- Front, top and sill of a bench instrument's housing. It is drawn off forward for service, once the rear panel, the rack and the arm's head are off. 300 a year.
- Datum: middle of the front face, underside of the chassis; y to the rear.
- Side cheeks, joined for good, close both ends, 327.6 mm apart inside; height 242 mm.
- Arm: 32 × 21 mm, underside at z = 158.5 mm, comes out through the front. With its fittings it sweeps x = ±150 mm. At that height the carriage stays behind y = 24 mm.
- Rack: four M4 knobs through the front at x = ±141, z = 68.5 and 104.5 mm, into the chassis.
- Chassis: M2.5 threads behind the front at x = −148 and 135, z = 7.5 mm; M4 from below at x = 0, y = 9 mm.
- Rear panel: outer face at y = 154 mm; M4 threads at x = ±80, z = 232 mm. Its vents, from z = 197 mm down, and the mains inlet lie below these.
- Tube clips: two, on the top at x = ±116, y = 34 mm.
- Labels: at x = −123 and 121, z = 199 mm, each on a plate of 80 × 21 × 1.2 mm that is welded behind the front.
- Solvent spilt on top must run off outside; drips at the arm's opening must be kept from the inside.

The top has no holes, and gives a spill no way in. A push-in clip does not seal its hole, and solvent could creep in there, so the tube clips are self-adhesive. Their bases may be 15 mm deep at most, to clear the strip along the brow and its weld. A spill may loosen a clip, but opens no way in. Front, brow and top are one sheet, and the rear edge turns down 16 mm outside the rear panel. But the lip lies flat on the panel, so liquid that left the top there would run on down the panel's face, over the vents and the mains inlet, and could get in. Over the brow, it would run down the front to the arm's opening, where it could drip onto the arm and get in too. So two strips 5 mm high stand across the top, welded tight, one along its rear edge and one along the brow, and a spill runs off over the closed sides. The strips reach over the cheeks' 1.2 mm edges, so that nothing runs round their ends.

The sheet is 1.2 mm steel, laser cut and bent five times. The cheeks, and then the two strips of the same sheet, are welded on, and the whole is powder coated. Laser and brake need no tool of their own at 300 a year.

The arm's slot is 302 mm wide, 1 mm beyond the sweep at each end, and 33 mm high. Its lower edge is a ledge bent 22 mm inward from the same sheet. The ledge catches drips, and ends 1.9 mm before the carriage. It has no rim, so if it were level, liquid could also run off its rear edge to the inside. Its bend therefore lies 2 mm lower than its rear edge, and it falls about 5° to the front. The rear edge, at z = 157 mm, lies 1.5 mm under the arm.

A 16 mm sill folds under the chassis and takes the screw from below. Knob holes are 4.5 mm, so that the rack's knobs clamp hood and chassis together. Two openings in the front, closed by the plates welded behind them, form recesses for labels.

The model, in CadQuery:

```python
"""Hood."""

import cadquery as cq

SKIN, BEND_R = 1.2, 1.5
RELIEF = 1.5
CLEAR = {2.5: 2.9, 3: 3.4, 4: 4.5, 5: 5.5}
HOUSING_W, HOUSING_D, HOUSING_H = 330, 152, 242
BROW_Y, BROW_Z = 22, 211
SLOT_W, SLOT_TOP, LEDGE_Z, LEDGE_D = 302, 188, 157, 22
LEDGE_FRONT = LEDGE_Z - 2  # the ledge falls to the front, so that drips run off outside
LIP = 16
PANEL_T = 2
LIP_Z = 232
PANEL_BACK = HOUSING_D + PANEL_T
HOOD_D = PANEL_BACK + SKIN  # the hood's lip turns down outside the rear panel
PANEL_SCREWS = [(-148, 7.5), (135, 7.5)]
SILL_SCREW_Y = 9
DAM_H, DAM_Y = 5, (23.5, HOOD_D - 4)  # strips across the top, just inside its bends, that send a spill over the sides
MAKER_LABEL = (-123, 199, 54, 14)  # x, z, width and height of its recess
MODEL_LABEL = (121, 199, 62, 16)
LABELS = (MAKER_LABEL, MODEL_LABEL)
LIP_SCREWS = [(sx * 80, LIP_Z) for sx in (-1, 1)]
RACK_Z = 110.5
KNOB_SPOTS = [(sx * 141, RACK_Z - drop) for sx in (-1, 1) for drop in (6, 42)]


def strip(path, half, t=SKIN):
    """Bent sheet that lies to the left of a path in y and z, whose bends all turn left."""
    face = [cq.Vector(*p) for p in path]
    ways = [(b - a).normalized() for a, b in zip(face, face[1:])]
    left = [cq.Vector(-w.y, w.x) for w in ways]
    bends = [p + (a + b) * (t / (1 + a.dot(b))) for p, a, b in zip(face[1:], left, left[1:])]
    back = [face[0] + left[0] * t, *bends, face[-1] + left[-1] * t]
    sheet = cq.Workplane("YZ").polyline(face + back[::-1]).close().extrude(half, both=True)
    for outer, inner in zip(face[1:-1], bends):
        for p, r in ((outer, BEND_R + t), (inner, BEND_R)):
            sheet = sheet.edges("|X").edges(cq.selectors.NearestToPointSelector((0, p.x, p.y))).fillet(r)
    return sheet


profile = [(HOOD_D, HOUSING_H - LIP), (HOOD_D, HOUSING_H), (BROW_Y, HOUSING_H), (0, BROW_Z), (0, -SKIN), (LIP, -SKIN)]
hood = strip(profile, HOUSING_W / 2 - SKIN)

slot_bottom = LEDGE_FRONT - BEND_R - SKIN - 0.8
hood = hood.cut(
    cq.Workplane(origin=(0, 0, slot_bottom)).box(SLOT_W, SKIN, SLOT_TOP - slot_bottom, centered=(True, False, False))
)
hood = hood.union(strip([(LEDGE_D, LEDGE_Z), (0, LEDGE_FRONT), (0, LEDGE_FRONT - 8)], SLOT_W / 2 - RELIEF))

hood = hood.cut(cq.Workplane("XZ").pushPoints(KNOB_SPOTS).circle(CLEAR[4] / 2).extrude(-SKIN))
hood = hood.cut(cq.Workplane("XZ").pushPoints(PANEL_SCREWS).circle(CLEAR[2.5] / 2).extrude(-SKIN))
hood = hood.cut(cq.Workplane("XY").center(0, SILL_SCREW_Y).circle(CLEAR[4] / 2).extrude(-SKIN))

for y in DAM_Y:  # they reach over the cheeks' edges
    hood = hood.union(
        cq.Workplane(origin=(0, y, HOUSING_H)).box(HOUSING_W, SKIN, DAM_H, centered=(True, False, False))
    )

hood = hood.cut(
    cq.Workplane("XZ", origin=(0, HOOD_D, 0)).pushPoints(LIP_SCREWS).circle(CLEAR[4] / 2).extrude(SKIN)
)

for x, z, w, h in LABELS:  # openings for the labels; plates welded behind make them recesses
    hood = hood.cut(cq.Workplane("XZ").center(x, z).rect(w, h).extrude(-SKIN).edges("|Y").fillet(1.5))

result = hood
```
